In this locking plier one strut carries the whole clamping thrust from the moving handle to the adjusting screw. Datum: its pin in the handle, 4.85 mm across; x runs toward the far end, whose bearing centre is at x = 53.

The handle is 3.3 mm wide inside at the pin. The far end bears on two flat faces at right angles, each 3.5 mm from that centre: the screw's point, 4.5 mm across, and the smooth back of a channel 7 mm wide. It slides along the back, and leans 24 degrees to it when locked, about 45 degrees when open. The channel's open side has two lips 3.6 mm apart; the end must go in past them further forward, then stay behind them.

Locked, the strut has to land on a release lever at (15.2, -12). With the jaws shut it must then also clear a bridge across the channel's plastic grip, whose lower edges lie at (16.5, 4.7) and (19.3, 3.4). Open, it must stop the handle.

Thrust: 6 kN at worst. 200,000 a year.

At 6 kN, buckling sets the thickness. A strut 53 mm long, 7 mm deep and 3 mm thick buckles at π² × 210,000 × 15.75 / 53² = 11.6 kN; at 2.5 mm it would be 6.7 kN, almost no margin. Three millimetres also leaves 0.3 mm of side play in the handle.

I blank it from C45 strip and harden it. The outline is rounded, and the 5 mm hole is larger than the thickness, so it pierces well.

The far end is a round foot of 3.5 mm radius, which turns in the corner between screw and channel as the angle changes. At 6 kN it will bed in a little.

A peg 3.6 mm across is half-sheared 1.5 mm out of one side, 3.2 mm ahead of the foot's centre. Strut and peg make 4.5 mm, too thick to slip out between the lips.

A hump below meets the release lever, and a toe ahead of the pin stops the open handle. A notch above clears the grip's bridge by about 0.6 mm.

The part in CadQuery (millimetres):

```python
"""Toggle link."""

from math import cos, radians, sin, tan
import cadquery as cq

LINK = 53
PIVOT = 5
CHANNEL = 7
HALF = CHANNEL / 2
LINK_T = 3
TAIL_R = HALF  # a round foot, in the corner between the channel's back and the middle of the screw's point
TAIL_ARCS = [(86, 7), (7, -72)]  # the directions in which its flanks face
PEG_AT, PEG_D, PEG_H = (LINK - 3.2, -0.5), 3.6, 1.5  # it stays behind the lip even when the open handle is pulled and draws the tail forward
LINK_TOP = [(-8.7, 3.4, 2), (-2.8, 5.2, 5), (15.5, 4.7, 1.5), (19.4, 1.6, 4.5), (24, 5, 1.5), (34, 4.7, 20)]
LINK_BOTTOM = [(47.4, -5.6, 4), (41.5, -2.5, 4), (24.6, -4.4, 4), (21.8, -12, 2.5), (14.8, -12.35, 2.5), (12.2, -6.5, 4.5), (3.7, -6.5, 10), (-4.6, -4, 4)]  # the toe ahead of the pin, which stops the open handle


def polar(length, angle):
    return cq.Vector(length * cos(radians(angle)), length * sin(radians(angle)), 0)


def profile(corners):
    """A closed outline inside corners (x, y, radius)."""
    points = [cq.Vector(x, y, 0) for x, y, _ in corners]
    outline = cq.Workplane("XY")
    for i, (_, _, radius) in enumerate(corners):
        corner = points[i]
        back = (points[i - 1] - corner).normalized()
        ahead = (points[(i + 1) % len(points)] - corner).normalized()
        half_angle = back.getAngle(ahead) / 2
        setback = radius / tan(half_angle)
        start = corner + back * setback
        middle = corner + (back + ahead).normalized() * (radius / sin(half_angle) - radius)
        end = corner + ahead * setback
        outline = outline.moveTo(start.x, start.y) if i == 0 else outline.lineTo(start.x, start.y)
        outline = outline.threePointArc((middle.x, middle.y), (end.x, end.y))
    return outline.close()


def link_outline():
    tail = [cq.Vector(LINK, 0, 0) + polar(TAIL_R / cos(radians(a - b) / 2), (a + b) / 2) for a, b in TAIL_ARCS]
    return [*LINK_TOP, *((p.x, p.y, TAIL_R - 0.01) for p in tail), *LINK_BOTTOM]


link = profile(link_outline()).extrude(LINK_T / 2, both=True)
pivot = cq.Workplane("XY").circle(PIVOT / 2).extrude(LINK_T, both=True)

# half-sheared peg behind the channel's lip
peg = cq.Workplane("XY", origin=(*PEG_AT, LINK_T / 2)).circle(PEG_D / 2).extrude(PEG_H)
recess = cq.Workplane("XY", origin=(*PEG_AT, -LINK_T / 2)).circle(PEG_D / 2).extrude(PEG_H)

result = link.cut(pivot).union(peg).cut(recess)
```
